The tank of a 10 litre spraying drone hangs from four legs, each an 18 mm tube leaning 22 degrees inward toward the top. On every leg a clamp must carry a flat, level hanger plate, 3 mm thick, that lies against the clamp's underside.

Datum: the leg's axis at the plate's upper face. The plate has two 4.5 mm holes for M4 screws from below, 14.5 mm either side of the axis and 2 mm inboard of it. Its outboard edge is 5 mm outboard. The tank pulls on it 37.4 mm inboard, with 108 N in a 4 g landing.

The height on the leg is adjusted at assembly, and the leg may not be drilled. We need 1,200 a year. The top ends of the same legs need as many clamps again, to join them to the body, and a shared section would be welcome.

Two kinds of clamp on the same tube make 2,400 pieces a year, enough for an extrusion die of our own. The section, in 6063-T6, has an 18.1 mm bore in a 23 mm ring, a lobe on each side for the plate's screws, and a rib that is slit into two ears.

This clamp is 27 mm long on the leg's axis. Its lower end is sawn at 22 degrees, so the plate lies level although the leg leans. Two M3 screws across the 1.6 mm slit grip the leg, one above the other, and let it be set at any height.

The tank pries the plate about its outboard edge: 108 x 42.4 / 7 = 650 N, or 330 N in each M4 screw. The threads are upright and 8.2 mm deep. Since the lobes lean with the leg, a thread starting on the leg's centreline would run toward one side of its lobe; starting 2 mm inboard keeps it near the middle.

The model, in CadQuery:

```python
"""Tank clamp."""

import math
import cadquery as cq

LEG_LEAN = 22
CLAMP_D, CLAMP_BORE, CLAMP_LOBE, CLAMP_EAR, CLAMP_SLIT = 23, 18.1, (11, 14.5, 9), (18.5, 10), 1.6  # lobe: width, screw, depth
TANK_CLAMP_L = 27
CLAMP_SCREW_X = 14.8
CLAMP_DRIFT = 2
PITCH = {3: 0.5, 4: 0.7, 5: 0.8, 6: 1, 8: 1.25}
CLEAR = {3: 3.4, 4: 4.5, 5: 5.5}


def sin(a):
    return math.sin(math.radians(a))


def cos(a):
    return math.cos(math.radians(a))


PLUMB = (sin(LEG_LEAN), 0, cos(LEG_LEAN))  # upright, as a leaning leg sees it
LEVEL = cq.Plane(origin=(0, 0, 0), xDir=(cos(LEG_LEAN), 0, -sin(LEG_LEAN)), normal=PLUMB)
TANK_CLAMP_EARS = (5, TANK_CLAMP_L - 6)


def slit_clamp(length):
    """A ring, two screw lobes and the rib that is slit into ears."""
    width, screw, depth = CLAMP_LOBE
    lobes = cq.Workplane("XY").box(width, 2 * screw + depth, 2 * length).edges("|Z").fillet(2)
    rib = (
        cq.Workplane("XY")
        .box(*CLAMP_EAR, 2 * length, centered=(False, True, True))
        .edges("|Z")
        .fillet(1)
    )
    return (
        cq.Workplane("XY")
        .circle(CLAMP_D / 2)
        .extrude(length, both=True)
        .union(lobes)
        .union(rib)
        .cut(cq.Workplane("XY").circle(CLAMP_BORE / 2).extrude(length, both=True))
        .cut(cq.Workplane("XY").box(CLAMP_D, CLAMP_SLIT, 2 * length, centered=(False, True, True)))
    )


# Keep what stands above the leaning foot
above = cq.Workplane(LEVEL).box(
    4 * TANK_CLAMP_L, 4 * TANK_CLAMP_L, 2 * TANK_CLAMP_L, centered=(True, True, False)
)
clamp = slit_clamp(TANK_CLAMP_L).intersect(above)

# Clear through the first ear, tapped through the second
ear_w = CLAMP_EAR[1]
ear_points = [(CLAMP_SCREW_X, z) for z in TANK_CLAMP_EARS]
clear = (
    cq.Workplane("XZ", origin=(0, -ear_w / 2, 0))
    .pushPoints(ear_points)
    .circle(CLEAR[3] / 2)
    .extrude(-(ear_w / 2 - 0.6))
)
tapped = cq.Workplane("XZ").pushPoints(ear_points).circle(3 / 2).extrude(-ear_w / 2)
clamp = clamp.cut(clear).cut(tapped)

# Tapped M4 holes up the screw lobes
thread = 8.2
lobe_points = [(-CLAMP_DRIFT, s * CLAMP_LOBE[1]) for s in (-1, 1)]
for d, depth in ((4 - PITCH[4], thread + 3 * PITCH[4]), (4, thread)):
    clamp = clamp.cut(cq.Workplane(LEVEL).pushPoints(lobe_points).circle(d / 2).extrude(depth))

result = clamp
```
